A camera under the deck of a placement machine looks up at parts held above it, lit by a ring of LEDs. This part surrounds the light and carries the lid with its window.

Measured from the lens axis, at the deck's surface:
- M2.5 threads in the 8 mm deck at the corners of a 61 mm square.
- The LED board is 50 x 50 mm. Its top is 6.6 mm above the deck, with LEDs on it. Its lead leaves from the underside, down through a hole in the deck 21 mm to the right of the axis; the hole's bush has a flange 11.1 mm across on the deck.
- The lid is 3 mm thick, up to 70 mm square, with clearance holes on the same 61 mm square. A glass disc, 46 mm across and 1 mm thick, is glued under it.
- Neighbours: a clamp bar 35.5 mm to the rear and a parts tray 36 mm to the right.
- The lid's top may stand no more than 25 mm above the deck, so that carried parts pass over it.
- Stray light and reflections spoil the picture.
- 300 a year; no money for a mould.

This is a dark frame that keeps room light off the LEDs and holds the lid at its height. Black acetal suits it: it is dark all through, so a scratch shows no bright metal, and it mills quickly. At 300 a year a mould would not pay.

**Outside:** 70 x 70 mm with 3 mm corners, the same as the lid. That leaves 0.5 mm to the clamp bar and 1 mm to the tray.

**Height:** 20 mm, so the lid's top is at 23 mm. The glass then lies 12.4 mm above the LED board, which leaves room for its LEDs.

**Opening:** 55 x 55 mm right through, 2.5 mm clear of the LED board on every side and wide enough for the glass disc. The lead's bush lies inside it too, 0.95 mm from the wall, so the frame needs no gap for the lead. Its 6.5 mm corner radius allows a stout cutter for the full 20 mm depth and leaves more material round the screws.

**Fastening:** four 2.9 mm holes run through the corners. One set of long M2.5 screws clamps lid and housing to the deck together, so the plastic needs no threads.

CAD program (build123d, mm):

```python
"""Camera housing."""

from build123d import *

def square(side, depth=None):
    """The four corners of a hole pattern about its middle."""
    return [(i * side / 2, j * (depth or side) / 2) for i in (-1, 1) for j in (-1, 1)]


RIGHT = (1, 0, 0)
BACK = (0, 1, 0)
UP = (0, 0, 1)
CLEARANCE = {2: 2.4, 2.5: 2.9, 3: 3.4, 4: 4.5, 5: 5.5}  # ISO 273
HOUSING = 70
HOUSING_H = 20
LID_SCREWS = 61
UP_LIGHT = 50


def aim(point, way, spin=0):
    """A place at the point whose z looks along the way."""
    return Plane(point, x_dir=BACK if way[0] else RIGHT, z_dir=way).location * Rot(0, 0, spin)


def plate(xs, ys, zs, corner, mode=Mode.ADD):
    """A slab with round upright corners."""
    with BuildSketch(Plane.XY.offset(min(zs))) as outline:
        with Locations((sum(xs) / 2, sum(ys) / 2)):
            RectangleRounded(abs(xs[1] - xs[0]), abs(ys[1] - ys[0]), corner)
    extrude(outline.sketch, abs(zs[1] - zs[0]), mode=mode)


def about(size, middle=0):
    return middle - size / 2, middle + size / 2


def barrel(points, way, d, length, mode=Mode.ADD):
    with Locations(*[aim(point, way) for point in points]):
        Cylinder(d / 2, length, align=(Align.CENTER, Align.CENTER, Align.MIN), mode=mode)


def drill(points, way, d, depth):
    barrel(points, way, d, depth, Mode.SUBTRACT)


with BuildPart() as housing:
    plate(about(HOUSING), about(HOUSING), (0, HOUSING_H), 3)
    plate(about(UP_LIGHT + 5), about(UP_LIGHT + 5), (0, HOUSING_H), 6.5, Mode.SUBTRACT)
    drill([(x, y, 0) for x, y in square(LID_SCREWS)], UP, CLEARANCE[2.5], HOUSING_H)

result = housing.part
```
